- Reagent bottle that carries a screw-on hand pump and stands on the bench. Heights count from its rim.
- The pump's nut has a GL45 thread, 45 × 4 mm, and needs 24 mm clear below the rim. A flange seals on the rim between 31 and 42 mm diameter.
- A filling tube, 10.7 mm across, enters the mouth. At its shortest it ends 110 mm below the rim and must not touch bottom there.
- The spout's tip is 4 mm above the rim and 111 mm from the axis. A flask 100 mm tall and 60 mm wide stands under it, on the same bench.
- The raised pump reaches 221 mm above the rim; the total must stay under 380 mm.
- At least 250 mL, at most 110 mm wide.
- Water, ethanol, bleach; autoclaved at 121 °C.
- 20,000 a year.

The bottle must resist bleach and 121 °C, and carry a precise neck on a wide body. Borosilicate glass blown in a mould does both; it is annealed afterwards.

Height comes from the neighbours. At 118 mm the inside floor lies 113.5 mm below the rim, 3.5 mm beyond the shortest tube. The spout's tip is then 122 mm above the bench, 22 mm over the flask. The pump brings the total to 339 mm.

With the height set, width gives the volume. A 95 mm body with 3 mm walls holds about 250 mL below the shoulder, and the shoulder adds room above.

The mouth is 31 mm, matching the flange's bore, so the flange has a flat glass ring to seal on. The bead below the thread starts 24 mm under the rim. The floor is pushed up 1.5 mm in the middle, so the bottle stands on its outer ring. Corners are rounded so that the glass can flow into them.

CAD program (OpenSCAD, mm):

```openscad
// Bottle. Heights here count from the bench it stands on; the rim is at RIM_Z.

$fn = 180;

GL45 = 45;
BOTTLE_D = 95;
RIM_Z = 118;
MOUTH_D = 31;
BOTTLE_WALL = 3;
PUSH_UP = 1.5;
BOTTLE_OUTSIDE = [
    [0, PUSH_UP], [30, PUSH_UP, 8], [34, 0, 8],
    [BOTTLE_D / 2, 0, 7], [BOTTLE_D / 2, 46, 10],
    [42.8, 51, 2], [43.8, 55.5, 5], [GL45 / 2, 82, 4],
    [GL45 / 2, 89, 1], [25.3, 90, 1.6], [25.3, 93, 1.6],
    [GL45 / 2, 94, 0.8], [GL45 / 2, RIM_Z, 1]
];
BOTTLE_INSIDE = [
    [0, PUSH_UP + BOTTLE_WALL], [30, PUSH_UP + BOTTLE_WALL, 10],
    [34, BOTTLE_WALL + 0.3, 6],
    [BOTTLE_D / 2 - BOTTLE_WALL, BOTTLE_WALL + 0.3, 5],
    [BOTTLE_D / 2 - BOTTLE_WALL, 44.5, 7],
    [39.8, 50, 4], [40.3, 54.5, 3], [18.5, 81, 8], [18.5, 93, 20],
    [MOUTH_D / 2, 105, 20], [MOUTH_D / 2, RIM_Z]
];
ARC_STEP = 4;  // degrees

function reversed(list) = [for (i = [len(list) - 1 : -1 : 0]) list[i]];
function xy(p) = [p[0], p[1]];
function unit(v) = v / norm(v);

// The arc of radius r that rounds corner p between its neighbours a and b.
function corner_arc(a, p, b, r) =
    let (
        u = unit(a - p),
        v = unit(b - p),
        half = acos(u * v) / 2,
        centre = p + unit(u + v) * r / sin(half),
        start = p + u * r / tan(half) - centre,
        from = atan2(start[1], start[0]),
        turn = (180 - 2 * half) * (cross(u, v) < 0 ? 1 : -1),
        steps = max(2, ceil(abs(turn) / ARC_STEP))
    )
    [for (i = [0 : steps])
        let (angle = from + turn * i / steps)
        centre + r * [cos(angle), sin(angle)]];

// A closed outline; a third number rounds that corner.
module profile(points) {
    n = len(points);
    polygon([
        for (i = [0 : n - 1])
            let (p = points[i])
            each (len(p) == 3
                ? corner_arc(xy(points[(i + n - 1) % n]), xy(p),
                             xy(points[(i + 1) % n]), p[2])
                : [p])
    ]);
}

module bottle() {
    rotate_extrude()
        profile(concat(BOTTLE_OUTSIDE, reversed(BOTTLE_INSIDE)));
}

bottle();
```
